- Insulating floor between the cells and the switchgear of a 104 V drone battery.
- Datum: pack centre, +y toward the plug. The case below is 336 x 160 mm with 8 mm corners, and M4 threads at (±160, ±72).
- M4 mounting points for bought units: contactor (-78, 50) and (-78, -42), manager (108, ±50), plug (±51, 113).
- The plug's body, 56 x 20 mm, passes down at (0, 113).
- Cell terminals of 18 mm come up at (36, -10), (19, 31.5) and (55, -42), and float by 1 to 2 mm.
- The cover's inside leaves ±73 mm across and 142 mm of reach round the plug. Its posts end just above the deck at (±61, 92) and (±70, -70).
- Seating the pack pushes the plug up with at most 340 N.
- 400 a year.

The deck has to insulate and carry the plug beyond the edge of the case. Phenolic laminate does both, and a 4 mm plate needs only drilling and milling, with no tool to pay for.

Its outline follows the case, with a tongue 144.6 mm wide that reaches to y = 141.3 and clears the cover by 0.7 mm. When the plug mates, the tongue bends upward about the posts at y = 92. The moment is 340 N x 21 mm = 7.1 N m, or 19 MPa at 4 mm thickness, which the laminate carries easily.

Threads cut in 4 mm of laminate strip easily, so the six unit holes are 6.4 mm, for knurled M4 nuts pressed in from below. The terminals pass through 23 mm holes, with 2.5 mm all round for their float. The plug's window is 57 x 21 mm. Four 4.5 mm corner holes let screws pass through to the case.

The model, in CadQuery:

```python
"""Pack deck."""

import cadquery as cq

CLEARANCE = {3: 3.4, 4: 4.5, 5: 5.5, 6: 6.6, 8: 9}
SHELL = (336, 160)
SHELL_R = 8
PORT = (160, 72)
PACK_DECK_T = 4
LID_T = 3
PLUG_NOSE = [(122, 76, 145, 14), (154, 75.4, 144.4, 14), (168, 62, 118, 6)]  # height, half length, reach, corner
PLUG_Y = 113
PLUG = (56, 20, 7)
PLUG_SCREWS = 51
LINK_X = 19
LINK_Y = 59
LINK_PITCH = 55
CONTACTOR_AT, PLUS_Y, MANAGER_AT = (-78, 4), -10, (108, 0)
DECK_SCREWS = {"contactor": (0, 46), "manager": (0, 50)}
DECK_NUT_HOLE = 6.4
SIDES = (-1, 1)


def four(x, y):
    return [(a * x, b * y) for a in SIDES for b in SIDES]


SENSE_AT = (55, -42)  # the cells' balance and thermistor socket
CELL_STUDS = [(LINK_PITCH - LINK_X, PLUS_Y), (LINK_X, LINK_Y - LINK_PITCH / 2)]  # plus and minus
STUD_HOLE = 23
PACK_UNIT_SCREWS = [(x + s * DECK_SCREWS[name][0], y + s * DECK_SCREWS[name][1]) for name, (x, y) in (("contactor", CONTACTOR_AT), ("manager", MANAGER_AT)) for s in SIDES]
PACK_UNIT_SCREWS += [(s * PLUG_SCREWS, PLUG_Y) for s in SIDES]


def nose_plan(half, reach, corner, root):
    return [(half, root), (half, reach - corner), (half - corner, reach), (corner - half, reach), (-half, reach - corner), (-half, root)]


_, half, reach, corner = PLUG_NOSE[0]
nose = (
    cq.Workplane("XY")
    .polyline(nose_plan(half - LID_T - 0.7, reach - LID_T - 0.7, corner, 0))
    .close()
    .extrude(PACK_DECK_T)
)
plug = (
    cq.Workplane("XY")
    .box(PLUG[0] + 1, PLUG[1] + 1, PACK_DECK_T, centered=(True, True, False))
    .edges("|Z")
    .fillet(2)
    .translate((0, PLUG_Y, 0))
)
deck = (
    cq.Workplane("XY")
    .box(*SHELL, PACK_DECK_T, centered=(True, True, False))
    .edges("|Z")
    .fillet(SHELL_R)
    .union(nose)
    .edges("|Z")
    .edges(cq.selectors.BoxSelector((-half, 1, -1), (half, reach, PACK_DECK_T + 1)))
    .fillet(1.7)
    .cut(plug)
)
deck = (
    deck.faces(">Z")
    .workplane(origin=(0, 0, 0))
    .pushPoints(four(*PORT))
    .hole(CLEARANCE[4])
    .pushPoints([*CELL_STUDS, SENSE_AT])
    .hole(STUD_HOLE)
    .pushPoints(PACK_UNIT_SCREWS)
    .hole(DECK_NUT_HOLE)
)

result = deck
```
